- Top plate of a cabinet's hood. Two fans hang under it and draw room air down through a prefilter that lies on it.
- Datum: middle of the plate.
- The hood's collar surrounds it, 808 x 487 inside.
- Fans: axes at ±200 along the length, 2.6 kg each. Each has a mounting ring with four holes for M4 on a 290 circle, at 45°, and an inlet mouth 186 across that must stay open.
- Prefilter: 796 x 476 x 20, 1.4 kg, held by M4 screws at ±388 on the long axis.
- An earth wire ends on an M4 screw at 370 along, 158.5 across.
- The fans are changed from below and the prefilter from above, with no loose nuts.
- The hood is lifted off by hand. 40 a year.

Little weight hangs here, 5.2 kg of fans and 1.4 kg of filter, and the plate can be held along all four edges. Flat 2 mm DC01 is enough. It is laser-cut to 808 x 487, the collar's inside, and welded to the hood's sides. The welded edge also closes the way for air round the prefilter. The whole hood is then powder-coated in one piece.

Each fan has a 190 hole. That is 4 more than its inlet mouth, so the plate's edge does not stand in the stream if the fan sits a little off. The screws lie 50 outside the hole's edge.

All fixings are threads in the plate: eight for the fans, two for the prefilter and one for earth. In 2 mm an M4 has nearly three turns, enough for about 6 N a screw, and no nut can fall into the fans. The threads and the earth point must stay free of paint.

CAD program (FreeCAD, mm):

```python
"""Fan plate, with its middle on the z axis. z counts up from the floor that the cabinet stands on, so the plate's underside is at 1935."""

import math

import FreeCAD as App
import Part
from FreeCAD import Vector

Z = Vector(0, 0, 1)


def about(half, middle=0):
    return middle - half, middle + half


def row(first, step, count):
    return [first + step * k for k in range(count)]


def ring(d, count, z, start=0):
    return [Vector(d / 2 * math.cos(math.radians(a)), d / 2 * math.sin(math.radians(a)), z) for a in row(start, 360 / count, count)]


def grown(span, by):
    return span[0] - by, span[1] + by


WIDTH = 1100
DEPTH = 650
CELL = 45
SIDE_X = WIDTH / 2
PANEL_T = 2
HOOD_DEPTH = DEPTH - CELL - 2
HOOD = Vector(0, HOOD_DEPTH / 2, 0)
HOOD_Y = HOOD_DEPTH / 2
COLLAR_IN_X, COLLAR_IN_Y = 146, 58
FAN_PLATE_Z = (1935, 1937)
FAN_PLACES = [Vector(x, 0, FAN_PLATE_Z[0]) for x in about(200)]
FAN_INLET_D = 150
SCREW_D = 4
FAN_SCREWS = [place + point for place in FAN_PLACES for point in ring(290, 4, 0, 45)]
PREFILTER_X = about(398)
PREFILTER_SCREWS = [Vector(x, 0, FAN_PLATE_Z[0]) for x in grown(PREFILTER_X, -10)]
EARTH_POINT = Vector(370, 460, FAN_PLATE_Z[0]) - HOOD


def holes(d, starts, way, depth):
    return [Part.makeCylinder(d / 2, depth, start, way) for start in starts]


half_x, half_y = SIDE_X - COLLAR_IN_X, HOOD_Y - COLLAR_IN_Y
plate = Part.makeBox(2 * half_x, 2 * half_y, PANEL_T, Vector(-half_x, -half_y, FAN_PLATE_Z[0]))

inlets = holes(FAN_INLET_D + 40, FAN_PLACES, Z, PANEL_T)
# Tapped holes: the threads run right through the plate
threads = holes(SCREW_D, FAN_SCREWS + PREFILTER_SCREWS + [EARTH_POINT], Z, PANEL_T)

result = plate.cut(inlets + threads)
Part.show(result)
```
